A folding drone arm is split into a fixed root and a hinged end, and a hand-turned ring must lock them in line for flight. Lengths run outward from the split. The root has an M50 x 1.5 thread from -27.5 to -14 mm, and a fixed block begins at -29 mm. Both halves are 47.9 mm in diameter up to a shoulder at 18 mm, where the arm steps down to 44 mm. There it carries an O-ring of 45 mm free outside diameter at 21.5 mm and a sprung ball at 28 mm. Unlocked, the ring must stay on the arm and slide outward until its outer end meets screw heads at 89 mm. Full thrust bends the joint with 127 N m; hands in wet gloves give about 5 N m. Yearly need: 600.

This is a union nut: the thread pulls on the root and an inner lip pulls on the arm's shoulder. I turn it from 6061-T6 tube and knurl it before boring, while the wall is still thick, as the rolls would press the finished wall out of round. Thread, seat and lip follow in one chucking so that they run true, then I anodise it.

It reaches from -21 to 31 mm, which engages 7 mm of thread and comes free in five turns. Between thread and lip a 48.0 mm bore fits closely over both halves and keeps them in line. The outside is 55 mm, stepping to 52 mm. At the thread relief the wall is 2.35 mm, and 127 N m on that ring gives 26 MPa. The lip's 44.1 mm bore slides along the arm and squeezes the O-ring, which keeps grit out and adds drag. In the lip, 24 notches 0.5 mm deep meet the ball, one click for every 15 degrees, which resists loosening by vibration.

The part in build123d (millimetres):

```python
"""Lock collar. Five turns on the root's greased thread draw its lip against the hinge end's shoulder and clamp the split shut. Its grip is knurled, and drawn plain"""

import math
from build123d import *

CUT = Mode.SUBTRACT
FOLD_D = 47.9
LOCK_D = 50
LOCK_SHOULDER = 18
RING_D = 44
COLLAR_D, COLLAR_Z, COLLAR_STEP, COLLAR_THREAD_END, COLLAR_RELIEF = (55, 52), (-21, 31), 14, -12, 4
NOTCHES = 24
NOTCH_D = 4
NOTCH_DEPTH = 0.5
NOTCH_L = 5.5


def outline(points, on=Plane.XY):
    """A closed sketch through (u, v) or (u, v, corner radius)."""
    with BuildSketch() as sketch:
        Polygon(*[p[:2] for p in anticlockwise(points)], align=None)
        for u, v, *r in points:
            if r and r[0]:
                fillet(sketch.vertices().sort_by_distance((u, v, 0))[0], r[0])
    return on * sketch.sketch.face()


def anticlockwise(points):
    area = sum(a[0] * b[1] - a[1] * b[0] for a, b in zip(points, [*points[1:], points[0]]))
    return list(points) if area > 0 else list(points)[::-1]


def posts(d, spots, lo, hi, on=Plane.XY, mode=Mode.ADD):
    with Locations(*[on.location * Pos(u, v, (lo + hi) / 2) for u, v in spots]):
        Cylinder(d / 2, abs(hi - lo), mode=mode)


def holes(d, spots, lo, hi, on=Plane.XY):
    posts(d, spots, lo, hi, on, CUT)


def turned(profile, on=Plane.XY, mode=Mode.ADD):
    """Revolves (radius, height) about the plane's normal."""
    revolve(outline(profile, Plane(on.origin, on.x_dir, -on.y_dir)), Axis(on.origin, on.z_dir), mode=mode)


def ring_of(count, r, start=0):
    return [(r * cos(start + 360 * k / count), r * sin(start + 360 * k / count)) for k in range(count)]


def sin(degrees):
    return math.sin(math.radians(degrees))


def cos(degrees):
    return math.cos(math.radians(degrees))


COLLAR_OUTSIDE = [(COLLAR_D[0] / 2 - 0.5, COLLAR_Z[0]), (COLLAR_D[0] / 2, COLLAR_Z[0] + 0.5), (COLLAR_D[0] / 2, COLLAR_STEP), (COLLAR_D[1] / 2, COLLAR_STEP + 6),
                  (COLLAR_D[1] / 2, COLLAR_Z[1] - 1.5), (COLLAR_D[1] / 2 - 1.5, COLLAR_Z[1])]
COLLAR_SEAT, COLLAR_LIP = FOLD_D + 0.1, RING_D + 0.1
COLLAR_INSIDE = [(COLLAR_SEAT / 2, COLLAR_THREAD_END + COLLAR_RELIEF), (COLLAR_SEAT / 2, LOCK_SHOULDER), (COLLAR_LIP / 2 + 0.45, LOCK_SHOULDER), (COLLAR_LIP / 2, LOCK_SHOULDER + 1.2),
                 (COLLAR_LIP / 2, COLLAR_Z[1])]
NOTCH_SPOTS = ring_of(NOTCHES, COLLAR_LIP / 2 + NOTCH_DEPTH - NOTCH_D / 2, 180 / NOTCHES)

r, relief = LOCK_D / 2, COLLAR_THREAD_END + COLLAR_RELIEF
with BuildPart() as collar:
    turned([*COLLAR_OUTSIDE, *COLLAR_INSIDE[::-1], (r + 0.15, relief), (r + 0.15, COLLAR_THREAD_END), (r, COLLAR_THREAD_END), (r, COLLAR_Z[0])])
    holes(NOTCH_D, NOTCH_SPOTS, COLLAR_Z[1] - NOTCH_L, COLLAR_Z[1])

result = collar.part
```
